This part presses a syringe's barrel into its groove on a laboratory pump. It swings on an upright post and is pulled down by a spring.

- Datum: the post's axis. The post has a 6 mm shoulder with an M4 stud, and a knob with a 10 mm neck clamps the part on to it. The post turns and slides in a 6.1 mm bore in the holder, which guides it over 16 mm. The holder's flat top ends 7 mm behind the post.
- The syringe's axis is 36 mm from the post.
- Barrels are 6 to 30 mm across. The smallest stands only 0.24 mm above the holder's flat top.
- The holder's inner edge runs 14 mm from the post, square to the syringe. The syringe's flange is just beyond it and must stay clear when the clamp is closed.
- The spring pulls with up to 15.5 N.
- Users should still see some of what lies beneath.
- It is wiped with alcohol and gets wet with samples.
- We build 1,500 pumps a year, with one in each.

The smallest barrel rules out any lip or pad that would rest on the holder, so the part is a plain plate with one slight bend. It is laser cut from 2 mm stainless 304, bent, tumbled to take off the edges, and passivated.

It reaches 40 mm from the post, 4 mm past the syringe's axis, so it reaches the crown of every barrel. On the smallest, only 0.24 mm proud, the tilt of the post would cost a flat plate its grip: the post's play lets such a plate drop by 0.1 / 16 × 43 = 0.27 mm from the barrel to the end of the holder's flat top, so it would rest there and the barrel would get only about a sixth of the pull. A bend across the width, 14 mm from the post, therefore turns the long end down by 3°: this end is 22 × tan 3° = 1.15 mm lower at the barrel, and the plate stays 0.24 + 1.15 − 0.27 = 1.12 mm clear of the end of the flat top. The grip on the smallest still needs a test. A 12 mm tail behind the post completes the seat for the knob. The width is 21 mm: half of it stays 3.5 mm inside the holder's edge, clear of the flange.

The hole for the stud is 4.2 mm. The section through it is the weakest: 15.5 N × 36 mm over 16.8 × 2 mm gives about 50 MPa, so 2 mm is ample. A 10 mm sight hole lies 24 mm from the post. Corners are rounded to 3 mm for the hand.

The part in build123d (millimetres):

```python
"""Clamp plate."""

from build123d import *

CLAMP_W, CLAMP_T, CLAMP_REACH, CLAMP_TAIL, CLAMP_R, SIGHT_D, SIGHT_Y = 21, 2, 40, 12, 3, 10, -24
BEND_Y, BEND_ANGLE = -14, 3  # turns the long end down, so that the plate can't rest on the holder

with BuildPart() as plate:
    with BuildSketch():
        with Locations((0, (CLAMP_TAIL - CLAMP_REACH) / 2)):
            RectangleRounded(CLAMP_W, CLAMP_TAIL + CLAMP_REACH, CLAMP_R)
        Circle(2.1, mode=Mode.SUBTRACT)
        with Locations((0, SIGHT_Y)):
            Circle(SIGHT_D / 2, mode=Mode.SUBTRACT)
    extrude(amount=2 * CLAMP_T, both=True)
    # Cut to the bent plate's side view
    with BuildSketch(Plane.YZ):
        with Locations(Pos(BEND_Y, CLAMP_T)):
            Rectangle(CLAMP_REACH, CLAMP_T, align=(Align.MIN, Align.MAX))
        with Locations(Pos(BEND_Y, CLAMP_T) * Rot(0, 0, BEND_ANGLE)):
            Rectangle(CLAMP_REACH, CLAMP_T, align=(Align.MAX, Align.MAX))
    extrude(amount=CLAMP_W, both=True, mode=Mode.INTERSECT)

result = plate.part
```
